Required: the central shaft of a toy's gearbox. Everything on it is pressed on or turns about it. Positions run along the shaft from the pinion's middle.

- Bearings: plain 2.1 mm bores, from -21.2 to -18.15 and from 21.9 to 25.4.
- Worm: bore 1.95 mm, from -18 to -10, with a loose sleeve up to the pinion.
- Pinion: bore 1.97 mm, from -3.8 to 3.8. It carries the main torque.
- A bracket swings freely between 3.95 and 12.15, on a 3.1 mm bore.
- Clutch disc: bore 1.97 mm, from 12.3 to 20.4. It also carries torque.
- Collar: bore 1.95 mm, from 20.4 to 21.75.
- Pinion and clutch disc must land in place without gauges.
- 2,250 rpm, at most 4.3 mN m; side load about 1.7 N.
- 60,000 a year.

The bracket needs a thicker journal than the pressed pieces, and I let this step do a second job. The middle is 3 mm thick from 3.8 to 12.3, and its two shoulders are the stops for pinion and clutch disc. No spacers or gauges are needed.

Both ends are 2 mm and the whole is 46.2 mm long, so it ends 0.2 mm inside each bearing's outer end. Strength is no issue: 1.7 N in the middle of the 40 mm span bends a plain 2 mm steel shaft by 0.014 mm.

At this volume the shaft is cold-formed from 3 mm wire, with both ends extruded down to 2 mm, so nothing is turned away. Knurls under pinion and clutch disc carry the torque, which lets the plastic bores stay only slightly tight. Plain seats would leave the torque to 0.03 mm of tightness that tolerances and creep can use up. The knurls are straight and rolled on, 2.05 mm across the crests, which bite 0.04 mm deep into the 1.97 mm bores. They run from -3 to 3 and from 13 to 20, so worm and collar still sit on plain 2 mm. Small chamfers lead the pieces on.

The model, in CadQuery:

```python
"""Main shaft. Pinion and clutch disc stop on the two shoulders of its journal."""

import math

import cadquery as cq

PINION_L = 7.6
PIN_D = 2.0
JOURNAL_D = 3.0
CLUTCH_X = 12.3
MAIN_SHAFT_X = (-21.0, 25.2)
KNURL_D, KNURL_N = 2.05, 24  # across the crests, and their number
KNURLS = ((-3, 3), (13, 20))  # under pinion and clutch disc, whose torque they carry

(low, high), r = MAIN_SHAFT_X, PIN_D / 2

# a star, of which only the crests stand out of the shaft
knurl = [
    (
        radius * math.cos(2 * math.pi * (k + share) / KNURL_N),
        radius * math.sin(2 * math.pi * (k + share) / KNURL_N),
    )
    for k in range(KNURL_N)
    for radius, share in ((KNURL_D / 2, 0), (r - 0.1, 0.5))
]

shaft = (
    cq.Workplane("XZ")
    .polyline([
        (0, low),
        (r - 0.2, low),
        (r, low + 0.3),
        (r, PINION_L / 2),
        (JOURNAL_D / 2, PINION_L / 2),
        (JOURNAL_D / 2, CLUTCH_X),
        (r, CLUTCH_X),
        (r, high - 0.3),
        (r - 0.2, high),
        (0, high),
    ])
    .close()
    .revolve(360, (0, 0, 0), (0, 1, 0))
)
for start, end in KNURLS:
    shaft = shaft.union(
        cq.Workplane("XY", origin=(0, 0, start)).polyline(knurl).close().extrude(end - start)
    )

result = shaft
```
